When a 130 g toy quadcopter drifts into a flat wall, this piece should meet the wall before the propeller does, from any direction within 45 degrees of the arm's line, and ideally at 1 m/s. It stands on the flat top of the arm's pod, 11 mm in radius, which has two 1.8 mm sockets 3.2 mm outward of the rotor axis and 8.1 mm to each side, and, in a 3 mm boss level with it, a 1.1 mm pilot hole 13.3 mm outward; from the axis at that top, the blades sweep a radius of 67.5 mm between 12 and 20 mm up, and the craft's size limit allows 97 mm outward and 46 mm up. Customers replace broken ones at home, and 400,000 are needed a year.

The guard is a light spring on a long lever. It is injection moulded in ABS, which is stiffer than PP and so holds the blade off longer.

Three struts, 36 degrees apart, pass below the blades and rise outside them to a rim of 77.8 mm radius. The rim spans 48 degrees each way, just past the 45 degrees at which a wall can touch, and stands 9 mm outside the tips, the struts about 5 mm. It is 4.2 mm high in the middle and thins toward its ends. An arc at 50.5 mm ties the struts together.

Two pegs locate the foot and stop it turning, and one screw holds it, so a change is quick.

I estimate that 2.5 N pushes the guard onto the blade. Half of that times 9 mm of rim travel is 0.011 J, or 0.4 m/s for this craft. The 1 m/s wish is missed; a stiffer guard would cost mass far out.

The part in CadQuery (millimetres):

```python
"""Guard. The origin is on the rotor axis, 54 mm below the pod's flat top; x runs outward along the arm."""

import math
import cadquery as cq

POD_TOP = 54
DRAFT = 0.8
GUARD_R, GUARD_Z, GUARD_SPAN, STRUT_ANGLE, INNER_ARC_R = 77.8, 85, 48, 36, 50.5
GUARD_BASE_H, GUARD_BAND, GUARD_SCREW_X, GUARD_PEG = 3.3, 2, 13.3, (3.2, 8.1)
GUARD_BOSS_D, GUARD_PEG_BOSS_D, GUARD_HOOK, GUARD_HOOK_FROM = 4.8, 3.8, 1.8, 41
STRUT = [(12, 55.7, 2.8, 3.1), (24, 55.8, 2.5, 3.9), (37, 56.2, 2.3, 3.7), (INNER_ARC_R, 57.1, 2.2, 3.4), (60, 58.5, 2.1, 3.2), (67, 61.8, 2, 2.8),
         (72, 67.8, 2, 2.4), (75.3, 76.5, 1.9, 2), (76.7, GUARD_Z, 1.9, 1.9)]
INNER_ARC_SECTION = (2.4, 2)
GUARD_RIM = [(0, 1.9, 4.2), (12, 1.9, 4), (24, 1.8, 3.3), (36, 1.8, 2.6), (GUARD_HOOK_FROM, 1.7, 2.3), (GUARD_SPAN, 1.4, 1.7)]  # angle, thickness, height
CLEAR_D = 1.6
HEAD_ROOM_D = 3
SCREW_SEAT = 1
PEG_D = 1.7


def post(x, y, d, tip, root, draft=DRAFT):
    """A boss, peg or cored hole: d across at its tip, and wider toward its root."""
    height = abs(root - tip)
    start, heading = cq.Vector(x, y, tip), cq.Vector(0, 0, root - tip)
    if not draft:
        return cq.Solid.makeCylinder(d / 2, height, start, heading)
    wide = d / 2 + height * math.tan(math.radians(draft))
    return cq.Solid.makeCone(d / 2, wide, height, start, heading)


def oval(centre, heading, side, width, depth):
    """A rod's section: width lies along side."""
    edge = cq.Edge.makeEllipse(width / 2, depth / 2, pnt=cq.Vector(centre), dir=cq.Vector(heading), xdir=cq.Vector(side))
    return cq.Wire.assembleEdges([edge])


def between(table, at):
    """The row of a table at a value of its first column."""
    a, b = next((a, b) for a, b in zip(table, table[1:]) if at <= b[0] + 1e-9)
    return [p + (q - p) * (at - a[0]) / (b[0] - a[0]) for p, q in zip(a[1:], b[1:])]


def strut_line():
    return cq.Edge.makeSpline([cq.Vector(r, 0, z) for r, z, *_ in STRUT], [cq.Vector(1, 0, 0), cq.Vector(0.14, 0, 1).normalized()])


def hook(angle):
    """How far the rim curls up toward its ends."""
    return GUARD_HOOK * (max(abs(angle) - GUARD_HOOK_FROM, 0) / (GUARD_SPAN - GUARD_HOOK_FROM)) ** 2


def turn(angle):
    return cq.Location(cq.Vector(0, 0, 0), cq.Vector(0, 0, 1), angle)


def ring(angle, r, z, width, depth):
    return oval((r, 0, z), (0, 1, 0), (1, 0, 0), width, depth).moved(turn(angle))


line, base_top = strut_line(), POD_TOP + GUARD_BASE_H
sizes = [(r, w, d) for r, _, w, d in STRUT]
strut = cq.Solid.makeLoft([
    oval(line.positionAt(k / 16), line.tangentAt(k / 16), (0, 1, 0), *between(sizes, line.positionAt(k / 16).x))
    for k in range(17)
])
turns = [GUARD_SPAN * k / 21 for k in range(-21, 22)]
rim = cq.Solid.makeLoft([ring(a, GUARD_R, GUARD_Z + hook(a), *between(GUARD_RIM, abs(a))) for a in turns])
arc = cq.Solid.revolve(ring(-STRUT_ANGLE, INNER_ARC_R, STRUT[3][1], *INNER_ARC_SECTION), [], 2 * STRUT_ANGLE,
                       cq.Vector(0, 0, 0), cq.Vector(0, 0, 1))
knee_r = STRUT[0][0] + 0.3
knee = (knee_r * math.cos(math.radians(STRUT_ANGLE)), knee_r * math.sin(math.radians(STRUT_ANGLE)))
pegs = [(GUARD_PEG[0], s * GUARD_PEG[1]) for s in (1, -1)]

guard = cq.Workplane("XY", origin=(0, 0, POD_TOP)).moveTo(GUARD_SCREW_X, 0).circle(GUARD_BOSS_D / 2).extrude(GUARD_BASE_H)
for s in (1, -1):
    band = (
        cq.Workplane("XY", origin=(0, 0, POD_TOP))
        .moveTo(GUARD_PEG[0], s * GUARD_PEG[1])
        .threePointArc((knee[0], s * knee[1]), (GUARD_SCREW_X, 0))
        .offset2D(GUARD_BAND / 2)
        .extrude(GUARD_BASE_H)
    )
    guard = guard.union(band)
guard = guard.union(
    cq.Workplane("XY", origin=(0, 0, POD_TOP)).pushPoints(pegs).circle(GUARD_PEG_BOSS_D / 2).extrude(GUARD_BASE_H)
)
for k in (-1, 0, 1):
    guard = guard.union(strut.moved(turn(k * STRUT_ANGLE)))
guard = guard.union(arc).union(rim)
for x, y in pegs:
    guard = guard.union(post(x, y, PEG_D - 0.02, POD_TOP - 4, POD_TOP, 0.6))
guard = guard.cut(post(GUARD_SCREW_X, 0, HEAD_ROOM_D, POD_TOP + SCREW_SEAT, base_top + 1))
guard = guard.cut(post(GUARD_SCREW_X, 0, CLEAR_D, POD_TOP - 1, base_top, 0))

result = guard
```
